Mounting plate for a 22 kW inverter and its mains filter, in a dust-protected cabinet on a mobile grinder.

Take the middle of the cabinet as zero, u right, v up.

- Four bosses with M6 threads, 12 mm off the back wall, at u ±250.5, v +358.5 and −268.5.
- Inverter, 15 kg, centred at −60, −45. Its M5 screws are at ±110, ±208 from there. The heat sink, 200 × 340 mm, goes through to the outside.
- A seal stands round the heat sink between your plate and the cabinet wall. Its inside is 208 × 348 mm.
- Filter, 3.6 kg, centred at 170, −45, M5 at ±138 vertically.

Everything is wired on the bench, then goes in through an opening of 559 × 759 mm. The filter works only if its case has a good electrical bond to the inverter's. 100 a year.

The bond between filter and inverter decides the material: galvanised DX51D conducts at the surface, so both cases are connected through the plate without scraping paint. It is laser cut, 2 mm thick and flat.

At 537 × 667 mm it passes the opening with 11 mm to spare at each side, and still reaches all four bosses, where it has 6.6 mm holes.

The heat sink's window is 206 × 346 mm. That gives the sink 3 mm all round, and it is 2 mm smaller than the seal's inside, so the seal lies on whole metal along its length.

Six 6.4 mm holes take M5 clinch nuts. Nobody can reach behind the plate once it is fitted, and 2 mm is too thin to tap for a 15 kg unit on a machine that shakes. The inverter's screws lie 35 mm above and below the window, in full-width metal.

CAD program (CadQuery, mm):

```python
"""Inverter backplate."""

import cadquery as cq

SKIN = 2
LEFT_CAB = (-141.5, 641, 597, 797, 230)
INVERTER = (250, 400, 190)
LINE_FILTER = (90, 260, 120)
COOLER = (200, 340, 70)
LEFT_PLATE = {"units": [(INVERTER, -60, -45), (LINE_FILTER, 170, -45)], "rails": []}
RAIL_SCREW = 170
CLEAR = {3: 3.4, 4: 4.5, 5: 5.5, 6: 6.6, 8: 9, 10: 11, 12: 13.5, 16: 17.5}
CLINCH = {3: 4.2, 4: 5.4, 5: 6.4, 6: 8.7}  # holes of self-clinching nuts and standoffs
SIDES = (-1, 1)


def corners(u, v):
    return [(a * u, b * v) for a in SIDES for b in SIDES]


def boss_spots(cabinet):
    return [(u, v + 45) for u, v in corners(cabinet[2] / 2 - 48, cabinet[3] / 2 - 85)]


def unit_screws(size, u=0, v=0):
    across = [-size[0] / 2 + 15, size[0] / 2 - 15] if size[0] >= 200 else [0]
    return [(u + a, v + s * (size[1] / 2 + 8)) for a in across for s in SIDES]


def plate_screws(plate):
    return [p for unit in plate["units"] for p in unit_screws(*unit)] + [(s * RAIL_SCREW, v) for v in plate["rails"] for s in SIDES]


def backplate(size, layout):
    return (
        cq.Workplane("XY")
        .center(0, 45)
        .rect(size[2] - 60, size[3] - 130)
        .extrude(-SKIN)
        .edges("|Z")
        .fillet(5)
        .faces(">Z")
        .workplane(origin=(0, 0, 0))
        .pushPoints(boss_spots(size))
        .hole(CLEAR[6])
        .pushPoints(plate_screws(layout))
        .hole(CLINCH[5])
    )


sheet = backplate(LEFT_CAB, LEFT_PLATE)

window = (
    cq.Workplane("XY")
    .center(*LEFT_PLATE["units"][0][1:])
    .rect(COOLER[0] + 6, COOLER[1] + 6)
    .extrude(-LEFT_CAB[4])
    .edges("|Z")
    .fillet(3)
)

result = sheet.cut(window)
```
